A stepper motor sticks out of the end wall of a router's table, 645 above the floor, where people walk past. It gets too hot to touch. Design its cover.

Datum: the motor's axis and the wall's outer face. The motor is 60 square and 85 long. A plug on one side reaches 45 from the axis. Cables come through the wall about 49 below the axis, next to a limit switch that sticks out 30. The wall has M5 threads 59 to each side of the axis, at 10.7 above and 37.3 below it.

The cover may stand out 100 and must end below the table's top, 36 above the axis. Warm air has to get away. It carries no load beyond a knock from a leg or broom. A technician takes it off to change the motor. One per machine, 60 a year.

People touch the end and the sides, so those are closed, and air gets the other two ways. The underside is fully open, for cables too, and the top has two rows of slots, 4 wide and 24 long, which reach from 18 to 42 to each side of the axis. Each row has ten at a pitch of 8, the first 9 from the wall. Warm air rises through them from beside the motor. The price is that some dust falls in.

A single opening over the motor, 64 x 44, would leave it bare only 2.7 below the box's top, where a hand may come down on it. The air beside the motor would also have to squeeze inward under closed rims, 26 wide. A fingertip reaches less than 2 into a slot of 4, so it can't get down to the motor.

The sheet between the rows lies 1.5 above the motor and gets hot too. With the motor at 80 °C and the room at 25, it takes up about 25 W/m2 for each degree and gives off 11, so it stays below (25 x 80 + 11 x 25) / 36 = 63 °C. Bare steel burns in a second's touch from about 65, and here the coating helps and heat spreads into the rest of the box. Still, it's no place to rest a hand.

The box is 96 wide and 90 long, which leaves about 2 beside the plug and 4 behind the motor. It is 92 high, from 33 above the axis to 59 below, so it hides the switch and most of the cable hole.

It is folded from one 1.21 DC01 blank and powder coated. The side walls turn outward at the wall as 20 wide ears with two 5.5 holes each, so all four screws are reached from the end with the box in place. The ears' free corners are rounded by 4.

The end wall has to take a knock. With open seams at its upright corners and mitres cut in the top, it would hang on two necks 5.3 wide, which a push of about 10 N at its lower edge bends for good. So the top has no mitres, and each upright corner is welded in three places, 10 long, ahead of the coating. The first weld is at the lower edge. The wall's lowest 50 then work as a beam across the 93 between the corners. At a yield of 200 N/mm2 they take 200 x 50 x 1.21 x 1.21 / 6 x 4 / 93, about 100 N, in the middle of that edge, which is enough for a leg or broom in passing.

The part in FreeCAD (millimetres):

```python
"""Motor box.

It is drawn upside down: its top lies on z = 0 and its ears against the wall at x = 0. The motor's axis runs along x at y = 0, z = 32.7.
"""

import math

import FreeCAD as App
import Part
from FreeCAD import Vector

THIN = 1.21
CLEAR = {3: 3.4, 4: 4.5, 5: 5.5, 6: 6.6, 8: 9, 16: 17.5}
BOX_W = 96
BOX_H = 92
AIR_SLOT = (24, 4)
AIR_PITCH = (8, 60)  # along the motor's axis, and from row to row
BOX_EAR = 20
MOTOR_BOX_L = 90
BOX_SCREWS = (22, 70)
X, Y, Z = Vector(1, 0, 0), Vector(0, 1, 0), Vector(0, 0, 1)
SIDES = (-1, 1)


def drill(shape, out, points, d, depth):
    """Holes into a face that looks along out."""
    return shape.cut([Part.makeCylinder(d / 2, depth, Vector(*p), out * -1) for p in points])


def flange(start, end, out, up, height, t, ears=(0, 0), corner=0):
    """A wall bent square toward up from the edge start to end of a sheet's underside. Ears widen it above the bend."""
    start, end = Vector(*start), Vector(*end)
    if up.cross(end - start).dot(out) < 0:
        start, end, ears = end, start, ears[::-1]
    length = (end - start).Length
    along = (end - start).normalize()

    def on_bend(r, angle):
        a = math.radians(angle)
        return Vector(0, r * math.sin(a), 2 * t - r * math.cos(a))

    outer = [on_bend(2 * t, a) for a in (0, 45, 90)]
    inner = [on_bend(t, a) for a in (90, 45, 0)]
    profile = Part.Wire([
        Part.Arc(*outer).toShape(),
        Part.makeLine(outer[-1], inner[0]),
        Part.Arc(*inner).toShape(),
        Part.makeLine(inner[-1], outer[0]),
    ])
    bend = Part.Face(profile).extrude(Vector(length, 0, 0))

    face = Part.makeBox(length + sum(ears), t, height - 2 * t, Vector(-ears[0], t, 2 * t))
    if corner:
        corners = [e for e in face.Edges
                   if abs(e.CenterOfMass.z - height) < 1e-6 and abs(e.Length - t) < 1e-6]
        face = face.makeFillet(corner, corners)

    wall = bend.fuse(face)
    wall.Placement = App.Placement(start, App.Rotation(along, out, up, "ZXY"))
    return wall


def pan(x0, x1, y0, y1, deep, t, open_side=False, short=0):
    """A folded box standing on z = 0, with closed corners. With open_side it has no wall at x0, and its long walls end short of there."""
    first = x0 if open_side else x0 + 2 * t
    sheet = Part.makeBox(x1 - 2 * t - first, y1 - y0 - 4 * t, t, Vector(first, y0 + 2 * t, 0))
    walls = []
    for y, out in ((y0 + 2 * t, Y * -1), (y1 - 2 * t, Y)):
        walls.append(flange((first + short, y, 0), (x1 - 2 * t, y, 0), out, Z, deep, t, (0 if open_side else 2 * t, 2 * t)))
    for x, out in ((x1 - 2 * t, X), (first, X * -1))[:1 if open_side else 2]:
        walls.append(flange((x, y0 + 2 * t, 0), (x, y1 - 2 * t, 0), out, Z, deep, t, (t - 0.2, t - 0.2)))
    return sheet.multiFuse(walls).removeSplitter()


def slot(x, y, size, depth):
    """A slot along y, centred on x, y, standing on z = 0."""
    r = size[1] / 2
    s = size[0] / 2 - r
    a, b = Vector(x + r, y + s, 0), Vector(x - r, y + s, 0)
    c, d = Vector(x - r, y - s, 0), Vector(x + r, y - s, 0)
    outline = Part.Wire([
        Part.Arc(a, Vector(x, y + s + r, 0), b).toShape(),
        Part.makeLine(b, c),
        Part.Arc(c, Vector(x, y - s - r, 0), d).toShape(),
        Part.makeLine(d, a),
    ])
    return Part.Face(outline).extrude(Vector(0, 0, depth))


length = MOTOR_BOX_L

t, half = THIN, BOX_W / 2
# Each upright corner of the end wall is welded in three places, 10 long, the first at the open edge
box = pan(0.5, length, -half, half, BOX_H, t, open_side=True, short=2 * t - 0.5)
ears = [flange((2 * t, s * (half - t), 4 * t), (2 * t, s * (half - t), BOX_H), X * -1, Y * s, BOX_EAR + t, t, corner=4)
        for s in SIDES]
box = box.multiFuse(ears).removeSplitter()
box = drill(box, X, [(t, s * (BOX_W + BOX_EAR + 2) / 2, z) for s in SIDES for z in BOX_SCREWS], CLEAR[5], t)
# air slots, too narrow for a fingertip
box = box.cut([slot(length / 2 + (i - 4.5) * AIR_PITCH[0], s * AIR_PITCH[1] / 2, AIR_SLOT, t)
               for i in range(10) for s in SIDES])

result = box.removeSplitter()
Part.show(result)
```
